Lower half of a drone's plug-in battery case. Users slide the battery in from the front by hand. Origin on the ground under the drone's load hook; x left, y aft, z up, mm.

- Cells: 122 x 122 in plan, 2.15 kg, centred at (0, −41). Power leads, 6.2 thick, rise behind them and lean aft: they need 10 mm at the joint with the lid, and 13 mm at the plug in the lid, z = 360.
- Rails: tops at z = 278, from x = ±63.5 to ±73.5, with ramped front ends. The floor between them is at z = 270, the bay's walls at x = ±73.5.
- The case spans y = −115 to 35. The lid meets it at z = 330 and is held by four 2.9 tapping screws at (±67, −108) and (±67, 28).
- A foam gasket, 3 square, seals the joint and should be squeezed to 2.
- IP54; 150 a year.

The case rests on two rails at its edges, so its floor spans 127 mm under the cells. Their 21 N, spread over that span, bend a 1.6 mm floor to about 6 MPa, which PA12 carries with room for hard landings. Printing from powder suits 150 a year and allows the ribs and ledges without a tool.

Outside it is 146 wide, 0.5 mm clear of each wall, and the walls steer it straight in. Two keels hang between the rails with 0.7 mm of play on each side, so the case meets a wall before a keel meets its rail; they end 1 mm above the floor. The rear lower edge is ramped, 4 mm up over 7, so it climbs onto the rails.

Inside, a kerb 8 mm high keeps the cells in place. A ledge inside the rim carries the gasket, 2 mm below the joint, and leaves 10.4 mm behind the cells for the leads. At each screw a spigot rises those 2 mm to meet the lid, so the foam is squeezed to 2 mm however hard the screws are driven.

The part in build123d (millimetres):

```python
"""Battery tub."""

import math
from build123d import *

PILOT = {2.2: 1.7, 2.9: 2.3}
SIDES = (1, -1)
HALF_WIDTH, PANEL_T, DECK_T, WALL = 75, 1.5, 2, 1.6
INSIDE = HALF_WIDTH - PANEL_T
FLOOR_Z = 268
FLOOR_TOP = FLOOR_Z + DECK_T
RAIL_W = 10
RAIL_H = 8
PACK_HALF = 73
PACK_Y = (-115, 35)
PACK_SEAM = 330
PACK_CORNER = 6
PACK_Z = FLOOR_TOP + RAIL_H
PACK_SCREWS, PACK_BOSS, PACK_SPIGOT = [(s * 67, y) for s in SIDES for y in (-108, 28)], 9.6, 5.5
PACK_RAMP, SEAM_SEAL, SEAM_GAP = (7, 4), 3, 2  # lead-in under its rear edge; square foam gasket, squeezed to the gap
CELLS = (122, 122, 102)
CELLS_Y = -41
PACK_PLAY = 0.7


def both_sides(half):
    """A closed outline from its half at +x."""
    return [*half, *[(-x, y) for x, y in reversed(half)]]


UP, DOWN = (Align.CENTER, Align.CENTER, Align.MIN), (Align.CENTER, Align.CENTER, Align.MAX)


def outline(points, radius=0, mode=Mode.ADD):
    """A polygon in the open sketch, with its corners rounded."""
    area = sum(a[0] * b[1] - a[1] * b[0] for a, b in zip(points, [*points[1:], points[0]]))
    face = Face(Wire.make_polygon(points if area > 0 else points[::-1]))
    add(face.fillet_2d(radius, face.vertices()) if radius else face, mode=mode)


def bores(places, d, depth):
    """Flat-bottomed holes that go down from each place."""
    with Locations(*places):
        Cylinder(d / 2, depth, align=DOWN, mode=Mode.SUBTRACT)


def pack_plan(inset):
    with BuildSketch() as plan:
        with Locations((0, sum(PACK_Y) / 2)):
            RectangleRounded(2 * (PACK_HALF - inset), PACK_Y[1] - PACK_Y[0] - 2 * inset, PACK_CORNER - inset)
    return plan.sketch


def pack_slab(inset, z0, z1, mode=Mode.ADD):
    extrude(Pos(0, 0, z0) * pack_plan(inset), amount=z1 - z0, mode=mode)


def pack_ramp(z, inset=0):
    """The plane of the lead-in that rises from height z to the pack's rear face."""
    return Plane(Pos(0, PACK_Y[1] - PACK_RAMP[0], z) * Rot(math.degrees(math.atan2(PACK_RAMP[1], PACK_RAMP[0])), 0, 0)).offset(inset)


def seam_plan(inset):
    """The band inside the wall where the gasket lies, with a pad at each screw."""
    with BuildSketch() as band:
        add(pack_plan(inset))
        add(pack_plan(WALL + SEAM_SEAL), mode=Mode.SUBTRACT)
        with Locations(*PACK_SCREWS):
            Circle(PACK_BOSS / 2)
        add(pack_plan(inset), mode=Mode.INTERSECT)
    return band.sketch


keel, foot, ledge = INSIDE - RAIL_W - PACK_PLAY, PACK_Z - RAIL_H + 1, PACK_SEAM - SEAM_GAP
with BuildPart() as room:
    pack_slab(WALL, PACK_Z + WALL, PACK_SEAM)
    split(bisect_by=pack_ramp(PACK_Z, WALL))
    with Locations(*[(x, y, PACK_Z) for x, y in PACK_SCREWS]):
        Cylinder(PACK_BOSS / 2, ledge - PACK_Z, align=UP, mode=Mode.SUBTRACT)
with BuildPart() as tub:
    pack_slab(0, PACK_Z, PACK_SEAM)
    chamfer(tub.edges().group_by(Axis.Z)[-1], 0.5)
    split(bisect_by=pack_ramp(PACK_Z))
    with BuildSketch(Plane.XY.offset(foot)):  # apron and keels, which run between the rails
        outline(both_sides([(keel, PACK_Y[0]), (keel, PACK_Y[1] - 8), (keel - 1.5, PACK_Y[1]), (keel - 2.5, PACK_Y[1]), (keel - 2.5, PACK_Y[0] + 2)]))
    extrude(amount=PACK_Z + PACK_RAMP[1] - foot)
    split(bisect_by=pack_ramp(foot))
    add(room.part, mode=Mode.SUBTRACT)
    with BuildSketch(Plane.XY.offset(PACK_Z + WALL)):  # kerb round the cells
        with Locations((0, CELLS_Y)):
            Rectangle(CELLS[0] + 3.6, CELLS[1] + 3.6)
            Rectangle(CELLS[0] + 0.6, CELLS[1] + 0.6, mode=Mode.SUBTRACT)
    extrude(amount=8)
    extrude(Pos(0, 0, ledge) * seam_plan(WALL), amount=-WALL)
    with Locations(*[(x, y, ledge) for x, y in PACK_SCREWS]):
        Cylinder(PACK_SPIGOT / 2, SEAM_GAP, align=UP)
    bores([(x, y, PACK_SEAM) for x, y in PACK_SCREWS], PILOT[2.9], 12)

result = tub.part
```
